The cover closes the underside of a small aircraft servo, protects its circuit board and holds the lead. Dimensions are in mm from the centre of the joint face, which is 16.5 x 8.2 with R0.6 corners; depths are below that face.

The case above has a tongue 0.3 thick and 0.6 deep, its outer face 0.3 inside the outline. It follows the outline except beyond x 6.5. Four pegs, 0.7 square, at (±7.25, ±3.1), reach 0.8 deep and rest on the board. The board is 14.8 x 6.6 and lies 0.8 to 1.4 deep; leave at least 1.3 clear under it for components, except within 0.6 of its ends, and keep it from dropping off the pegs.

Three 0.8 wires, side by side, leave at the +x end, directly under the case's edge. Users will tug them. The cover may be 4.5 deep at most. Dry use; 300,000 a year.

A shallow tray does this, moulded in PA6 because that fills 0.6 mm walls. At 3.5 mm deep with a 0.6 mm floor, it leaves 1.5 mm under the board, but less at its ends.

Four corner ledges stop 0.15 mm below the board, so it is trapped under the pegs without being clamped. At the lead's end, where there is no tongue, the inner walls pass the pegs by 0.05 mm, which leads the cover on.

A rebate, open to the inside, takes the tongue with 0.02 mm outside it for glue, and 0.05 mm more depth so that the outer faces close first. It leaves a lip of 0.28 mm outside.

The wires lie in a notch 2.55 mm wide. A rounded rib across it leaves 0.65 mm under the case's edge, so each 0.8 mm wire is squeezed by 0.15 mm. That grip is light: about 0.2 mm² of each wire's soft covering, pressed at some 5 MPa, gives 1 N, and with a friction of 0.4 on two faces the three wires hold about 2.4 N. A tug can pass 10 N, and the rest would pull on the board, so a dot of cyanoacrylate just inside the notch ties the wires to the cover and the case as it is closed. It fills the 0.55 mm from the board's end to the rib's crest, and so wets 3 x π x 0.8 x 0.55 = 4.1 mm² of the wires' covering. At some 3 MPa on PVC that holds 12 N, even without the rib. At the other end, a slot 4.6 mm wide and 0.2 mm high lets a blade into the seam. The lower edge at the lead's end has a bevel of 1.3 x 1.2 mm.

CAD program (FreeCAD, mm):

```python
"""Bottom cover. The origin lies at the underside, below the centre of the joint face, with z up; the joint face is at z = 3.5."""

import math

import FreeCAD as App
import Part
from FreeCAD import Vector

CASE_L, CASE_W, CORNER_R = 16.5, 8.2, 0.6
LOWER_SEAM = 3.5
DRAFT = 0.5
EDGE_R, SEAM_BREAK = 0.15, 0.08
BEVEL_L, BEVEL_H = 1.3, 1.2
PRY_SLOT_W, PRY_SLOT_H = 4.6, 0.2  # in the lower seam, at the end away from the lead
CLEAR = 0.15
SLIP = 0.05
GLUE_GAP = 0.02
WALL, INNER_R = 0.6, 0.25
LAP_H, LAP_T, LAP_END_X = 0.6, 0.3, 6.5  # the lower seam's tongue, which stops short of the lead's wall
PEG = 0.8
PEG_X, PEG_Y = CASE_L / 2 - WALL - PEG / 2, CASE_W / 2 - WALL - PEG / 2
WIRE_D = 0.8
LEAD_Z = LOWER_SEAM - WIRE_D / 2
NOTCH_W, GRIP_R, GRIP_H = 3 * WIRE_D + CLEAR, 0.25, 0.15
BOARD_T = 0.6
BOARD_TOP = LEAD_Z - WIRE_D / 2
BOARD_UNDER = BOARD_TOP - BOARD_T


def rim_at(shape, z):
    """The edges that lie flat at height z."""
    return [e for e in shape.Edges if all(abs(v.Z - z) < 1e-4 for v in e.Vertexes)]


def rounded_rectangle(length, width, radius, centre=Vector(0, 0, 0)):
    """A closed wire parallel to XY, with rounded corners."""
    x, y = length / 2 - radius, width / 2 - radius
    corners = [(x, y, 0), (-x, y, 90), (-x, -y, 180), (x, -y, 270)]
    arcs = [
        Part.makeCircle(radius, centre + Vector(cx, cy, 0), Vector(0, 0, 1), start, start + 90)
        for cx, cy, start in corners
    ]
    edges = []
    for i, arc in enumerate(arcs):
        following = arcs[(i + 1) % 4]
        edges += [arc, Part.makeLine(arc.Vertexes[-1].Point, following.Vertexes[0].Point)]
    return Part.Wire(edges)


def footprint(inset=0.0, z=LOWER_SEAM, taper=0.0):
    """Outline of the case at height z, drawn in by the taper."""
    return rounded_rectangle(
        CASE_L - 2 * (inset + taper),
        CASE_W - 2 * (inset + taper),
        max(CORNER_R - inset, INNER_R) - taper,
        Vector(0, 0, z),
    )


def lap(height, play=0.0):
    """The lower seam's tongue, down from the joint face; with play, its rebate."""
    down = Vector(0, 0, -height)
    outer = Part.Face(footprint(WALL - LAP_T - play)).extrude(down)
    inner = Part.Face(footprint(WALL + play)).extrude(down)
    end = Part.makeBox(CASE_L, 2 * CASE_W, 2 * LOWER_SEAM, Vector(LAP_END_X + play, -CASE_W, 0))
    return outer.cut(inner).cut(end)


def slant(high, low, inset):
    """The block outside the plane through two points (x, z), moved into the case by inset."""
    along = Vector(low[0] - high[0], 0, low[1] - high[1]).normalize()
    normal = Vector(along.z, 0, -along.x)
    origin = Vector(high[0], -CASE_W, high[1]) - normal * inset
    start, end = origin - along * CASE_L, origin + along * CASE_L
    out = normal * CASE_L
    profile = Part.makePolygon([start, end, end + out, start + out, start])
    return Part.Face(profile).extrude(Vector(0, 2 * CASE_W, 0))


def bottom_form(inset=0.0):
    """The bottom cover as one solid; with an inset, the room inside it."""
    taper = (LOWER_SEAM - inset) * math.tan(math.radians(DRAFT))
    form = Part.makeLoft([footprint(inset), footprint(inset, inset, taper)], True, True)
    form = form.cut(slant((CASE_L / 2 - BEVEL_L, 0), (CASE_L / 2, BEVEL_H), inset)).Solids[0]
    return form.makeFillet(EDGE_R, [e for e in form.Edges if e.BoundBox.ZMax < BOARD_UNDER])


cover = bottom_form()
cover = cover.makeChamfer(SEAM_BREAK, rim_at(cover, LOWER_SEAM))

room = bottom_form(WALL)
# Four ledges lie just under the board's corners
for x in (-PEG_X - WALL / 2, PEG_X + WALL / 2):
    for y in (-PEG_Y - WALL / 2, PEG_Y + WALL / 2):
        ledge = rounded_rectangle(PEG + WALL, PEG + WALL, INNER_R, Vector(x, y, 0))
        room = room.cut(Part.Face(ledge).extrude(Vector(0, 0, BOARD_UNDER - CLEAR)))
cover = cover.cut(room)

# Rebate for the tongue of the case above
cover = cover.cut(lap(LAP_H + SLIP, GLUE_GAP))
cover = cover.cut(
    Part.makeBox(
        2 * WALL, PRY_SLOT_W, PRY_SLOT_H,
        Vector(-CASE_L / 2 - WALL, -PRY_SLOT_W / 2, LOWER_SEAM - PRY_SLOT_H),
    )
)

# Notch for the lead, with a rib that squeezes it against the case above; a dot of glue just inside, not drawn, takes the tugs
notch = Part.Face(rounded_rectangle(NOTCH_W, 2 * WIRE_D, INNER_R))
notch.Placement = App.Placement(
    Vector(CASE_L / 2 - 2 * WALL, 0, LOWER_SEAM),
    App.Rotation(Vector(1, 1, 1), 120),  # x to y, y to z
)
cover = cover.cut(notch.extrude(Vector(4 * WALL, 0, 0)))
rib_l = NOTCH_W + WALL / 2
rib = Part.makeCylinder(
    GRIP_R, rib_l,
    Vector((CASE_L - WALL) / 2, -rib_l / 2, LOWER_SEAM - WIRE_D + GRIP_H - GRIP_R),
    Vector(0, 1, 0),
)

result = cover.fuse(rib).removeSplitter()
Part.show(result)
```
